Users of our backpack blower take this cover off by hand to change the engine's air filter. In place, it keeps out rain and leaves, and seals the filter.

Positions: x from the midline, y forward of the fan casing's seam, z above the floor.
- The filter is 151 x 71 mm, centred on (0, 7). Its soft rim is 6 mm thick, with its top at z 438 when free, and seals when squeezed by 1.5 to 2 mm. Air flows down through it, 4.5 l/s.
- Two posts with M5 threads end at z 455.5, at (±87, 18). The hand screws for them have heads 27 mm across.
- Below, at the rear, stands the spark plug's cover, about 60 mm wide and up to z 407. At the left end, the filter's outlet pipe, 31 mm across, runs out at y 5, z 413, with a 7 mm breather hose behind it. Both stay in place when the cover is lifted off.

Sun, petrol splashes and knocks from branches are normal. 30,000 a year.

PP withstands petrol splashes, but plain PP turns brittle in the sun, so the grade must be an impact copolymer with a UV stabiliser, which takes the knocks too. At 30,000 a year an injection mould pays. The cover is a hood with a 2.5 mm wall, which thins to about 1.6 mm at the two slanted steps in its rear.

Rain comes from above, so the air enters low down, through a large opening at each end, and has to rise before it reaches the filter. The left opening also clears the outlet pipe and the breather hose, by over 5 mm. Both openings run out through the lower edge, so the cover lifts off over them.

Inside, a wall about 2 mm thick follows the filter's rim and ends at z 436.2, which squeezes the foam by 1.8 mm. This wall would also shut the air out. Three windows, 8 mm wide, in each of its short sides let it through at about 4.5 m/s. They start 2 mm above the wall's lower edge, so its foot is unbroken and presses the rim all round: the rim seals only when squeezed, and six notches open at the bottom would leave 48 mm of it loose, where dust can get under it into the engine. The foot keeps the windows from being moulded by a straight pull, so the mould needs a lifter at each short side, which draws inward out of the windows as the cover is ejected.

The hand screws sit in round pockets, 30 mm wide at the bottom, whose floors rest on the posts at z 455.5. The posts stop the cover there, so the squeeze doesn't depend on how hard the user tightens. An arch in the rear wall, up to z 409, clears the spark plug's cover.

CAD program (FreeCAD, mm):

```python
"""Cleaner cover."""

import math

import FreeCAD as App
import Part
from FreeCAD import Vector


def both(half):
    """An outline of corners (x, y, radius), anticlockwise, from its right half."""
    return half + [(-x, y, r) for x, y, r in reversed(half)]


WALL = 2.5
CLEANER_ROWS = [(0, 13, 0), (37, 13, -2), (46, 1, -2.5), (55, 1.5, -3.5), (57, 0, -2.5), (83, 2, -6), (85, 4, -7.5), (112, 12, -13)]  # x, and the side outline's shift
CLEANER_X, CLEANER_Y, KNOBS, KNOB_Z = 106, 62, [(-87, 18), (87, 18)], 458
TRAY = [(-73, -26, 10), (73, -26, 10), (73, 40, 10), (-73, 40, 10)]
FILTER_Z = 432
FILTER_RIM = 6
FILTER_SQUEEZE = 1.8
PRESS_FOOT = 2  # height of the unbroken foot under the air's windows

XY = App.Rotation()
XZ = App.Rotation(Vector(1, 0, 0), 90)  # faces -y
YZ = App.Rotation(Vector(1, 1, 1), 120)  # faces +x


def outline(origin, plane, points, inset=0):
    """A convex wire on a plane through corners (x, y, radius), anticlockwise, drawn in by inset."""
    place = App.Placement(origin, plane)
    spots, arcs = [Vector(x, y, 0) for x, y, _ in points], []
    for k, (_, _, r) in enumerate(points):
        a = (spots[k] - spots[k - 1]).normalize()
        b = (spots[(k + 1) % len(spots)] - spots[k]).normalize()
        corner = spots[k] + Vector(-a.y - b.y, a.x + b.x, 0) * (inset / (1 + a.dot(b)))
        radius = r - inset if r else 0
        run = radius * a.cross(b).z / (1 + a.dot(b))
        start, end = corner - a * run, corner + b * run
        middle = start + Vector(-a.y, a.x, 0) * radius + (a - b).normalize() * radius
        arcs.append((place.multVec(start), place.multVec(middle), place.multVec(end), r))
    edges, last = [], arcs[-1][2]
    for start, middle, end, r in arcs:
        edges.append(Part.LineSegment(last, start).toShape())
        if r:
            edges.append(Part.Arc(start, middle, end).toShape())
        last = end
    return Part.Wire(edges)


def tapered_block(base, length, width, height, taper):
    """A block on the centre of its base, narrowing upward by taper degrees a side."""
    x, y, run = length / 2, width / 2, height * math.tan(math.radians(taper))
    block = Part.makeWedge(-x, 0, -y, run - y, run - x, x, height, y, y - run, x - run)
    block.Placement = App.Placement(base, XZ)
    return block


def tapered_tray(start, end, inset, taper):
    """The tray's outline from height start to height end, narrowing by taper degrees a side."""
    run = abs(end - start) * math.tan(math.radians(taper))
    wires = [outline(Vector(0, 0, start), XY, TRAY, inset), outline(Vector(0, 0, end), XY, TRAY, inset + run)]
    return Part.makeLoft(wires, True, True)


def cleaner_body(inset):
    def side(y, z):
        return [(y - 92, 372, 0), (CLEANER_Y, 372, 0), (CLEANER_Y - 3.4, 468.7 + z, 9), (y - 46, 473 + z, 50)]

    rows = [(-x, y, z) for x, y, z in CLEANER_ROWS[:0:-1]] + CLEANER_ROWS
    sections = [outline(Vector(x, 0, 0), YZ, side(y, z), inset) for x, y, z in rows]
    height = 480 - KNOB_Z + inset
    knobs = []
    for x, y in KNOBS:
        knob = Part.makeCone(
            15 + inset, 15 + inset + height * math.tan(math.radians(3)), height, Vector(x, y, KNOB_Z - inset)
        )
        # the seam faces outward, where the recess is open
        knobs.append(knob.rotated(Vector(x, y, 0), Vector(0, 0, 1), 0 if x > 0 else 180))
    body = tapered_block(Vector(0, -15, 378), 2 * (CLEANER_X - inset), 190 - 2 * inset, 480 - 378, 2)
    body = body.common(Part.makeLoft(sections, True, True))
    ends = [e for e in body.Edges if e.CenterOfMass.z > 385 and abs(e.CenterOfMass.x) > CLEANER_X - 8]
    return body.makeFillet(7 - inset, ends).cut(Part.makeCompound(knobs))


def cleaner_openings():
    """Under the rim, over the plug cover, and the two air inlets."""
    rim = outline(Vector(0, 80, 0), XZ, both([(132, 360, 0), (132, 371, 0), (84, 399, 10)]))
    rim = Part.Face(rim).extrude(Vector(0, -200, 0))
    plug = outline(Vector(0, -40, 0), XZ, both([(38, 390, 0), (30, 409, 5)]))
    plug = Part.Face(plug).extrude(Vector(0, -80, 0))
    inlets = outline(Vector(-200, 0, 0), YZ, [(-50, 370, 0), (42, 370, 0), (28, 434, 6), (-40, 434, 8)])
    inlets = Part.Face(inlets).extrude(Vector(400, 0, 0))
    inlets = inlets.cut(Part.makeBox(180, 200, 90, Vector(-90, -100, 360)))
    return [rim, plug, inlets]


cover = cleaner_body(0).cut(cleaner_body(WALL))

low = FILTER_Z + FILTER_RIM - FILTER_SQUEEZE
windows = [  # moulded by lifters that draw inward
    tapered_block(Vector(0, y, low + PRESS_FOOT), 160, 8, 475 - low - PRESS_FOOT, 0.7) for y in (-9, 7, 23)
]
press = tapered_tray(475, low, -1.15, 0.5).cut(tapered_tray(low, 475, 0.8, 0.5))
press = press.cut(Part.makeCompound(windows)).common(cleaner_body(1))
cover = cover.fuse(press)  # presses the filter's rim all round; the air passes its windows

for opening in cleaner_openings():
    cover = cover.cut(opening)
for x, y in KNOBS:
    cover = cover.cut(Part.makeCylinder(5.5 / 2, 5, Vector(x, y, KNOB_Z - 4)))

result = cover.removeSplitter()
Part.show(result)
```
